Each suction cup of a sheet-metal gripper hangs on one of these. Operators shift the cups to suit the blank, so the cup's centre must go anywhere from 30 to 63 mm from an M6 thread in a bar 20 mm wide, and must also swing round it. Two such bars lie side by side with their threads opposite each other, 90 mm apart; the arms lie on top of them, with the cups outside. The cup's holder has an M8 stem and a 14 mm hexagon shoulder, and its lip hangs 35 mm below the part. Four cups share a 5 kg blank, which gives each 12 N down and, in a fast swing, 28 N sideways at the lip. Air is oily. With four per machine, we need 600 a year.

One screw in a long slot gives both movements: loosen it, slide and turn the arm, and tighten it again. The slot is 43 mm long and 6.6 mm wide, which puts the cup 27 to 64 mm from the screw. A 9 mm hole near the other end takes the M8 stem.

The short end of the range limits the arm's length. With two opposite cups at 30 mm, each arm runs 43 mm past its thread, and the two clear each other by 4 mm. With slot and strip 5 mm longer at that end, they would overlap by 6 mm.

The strip is 85 x 20 mm, as wide as the bar, and 8 mm thick. Beside the slot 13.4 mm of width remains. With the cup at 63 mm, the weight and the sideways pull together bend it with 1.8 N m, which makes about 13 MPa there.

Aluminium 6061-T6 keeps the tool light. At 600 a year the laser cuts outline, slot and hole in one go, with no machining after it. The arms are tumbled, because hands adjust them, and then anodised.

The part in build123d (millimetres):

```python
"""Cup arm."""

from collections import namedtuple
from build123d import *

DOWN = Vector(0, 0, -1)
BAR_W = 20
CUP_ARM_L = 85  # two opposite arms clear each other with their cups drawn in to 30
CUP_ARM_T = 8
CLEARANCE = {3: 3.4, 4: 4.5, 5: 5.5, 6: 6.6, 8: 9, 10: 11, 12: 13.5}
COUNTERBORE = {3: 6, 4: 7.5, 5: 9, 6: 11, 8: 14, 10: 18}
CLINCH_HOLE = {3: 4.2, 4: 5.4}
RIVET_HOLE = {3: 5, 4: 6, 5: 7}
Holes = namedtuple("Holes", "kind d way depth points sink pitch", defaults=(0, 0))


def clear(m, way, depth, points, sink=0):
    """Through holes for screws of size m, counterbored by sink."""
    return Holes("clear", m, way, depth, points, sink)


def hole_size(h):
    return {"clear": CLEARANCE, "countersunk": CLEARANCE, "clinched": CLINCH_HOLE, "riveted": RIVET_HOLE}.get(h.kind, {}).get(h.d, h.d)


def countersink(h):
    return 2.24 * h.d if h.kind == "countersunk" else hole_size(h) + 1 if h.kind == "riveted" else 0


def frame(origin, z, x=None):
    return Location(Plane(origin=origin, x_dir=x, z_dir=z))


def rods(d, way, length, points, mode=Mode.ADD):
    with Locations(*[frame(p, way) for p in points]):
        Cylinder(d / 2, length, align=(Align.CENTER, Align.CENTER, Align.MIN), mode=mode)


def outline(points, plane=Plane.XY):
    """A sketch through the points (x, y) or (x, y, corner radius)."""
    with BuildSketch(plane) as shape:
        Polygon(*[p[:2] for p in points], align=None)
        for p in points:
            if len(p) > 2 and p[2]:
                fillet(shape.vertices().sort_by_distance(p[:2])[0], p[2])
    return shape.sketch


def rectangle(x0, x1, y0, y1, r=0):
    return [(x0, y0, r), (x1, y0, r), (x1, y1, r), (x0, y1, r)]


def slab(points, z0, z1, mode=Mode.ADD, plane=Plane.XY):
    extrude(outline(points, plane.offset(z0)), amount=z1 - z0, dir=plane.z_dir, mode=mode)


def slots(length, width, angle, points, depth, z=0):
    with BuildSketch(Plane.XY.offset(z)) as shape:
        with Locations(*[p[:2] for p in points]):
            SlotOverall(length, width, rotation=angle)
    extrude(shape.sketch, amount=depth, mode=Mode.SUBTRACT)


def drill(holes):
    for h in holes.values():
        rods(hole_size(h), h.way, h.depth, h.points, Mode.SUBTRACT)
        if h.kind == "tapped":  # the tap drill goes three pitches further
            rods(h.d - h.pitch, h.way, h.depth + 3 * h.pitch, h.points, Mode.SUBTRACT)
        if h.sink:
            rods(COUNTERBORE[h.d], h.way, h.sink, h.points, Mode.SUBTRACT)
        if countersink(h):
            with Locations(*[frame(p, h.way) for p in h.points]):
                Cone(countersink(h) / 2, h.d / 2, (countersink(h) - h.d) / 2, align=(Align.CENTER, Align.CENTER, Align.MIN), mode=Mode.SUBTRACT)


CUP_ARM_END, CUP_SLOT = 12, (43, 6.6, -45.5)
CUP_ARM_OUTLINE = rectangle(CUP_ARM_END - CUP_ARM_L, CUP_ARM_END, -BAR_W / 2, BAR_W / 2, 2)
CUP_ARM_HOLES = {"stem": clear(8, DOWN, CUP_ARM_T, [(0, 0, CUP_ARM_T)])}

length, width, middle = CUP_SLOT
with BuildPart() as arm:
    slab(CUP_ARM_OUTLINE, 0, CUP_ARM_T)
    slots(length, width, 0, [(middle, 0)], CUP_ARM_T)
    drill(CUP_ARM_HOLES)

result = arm.part
```
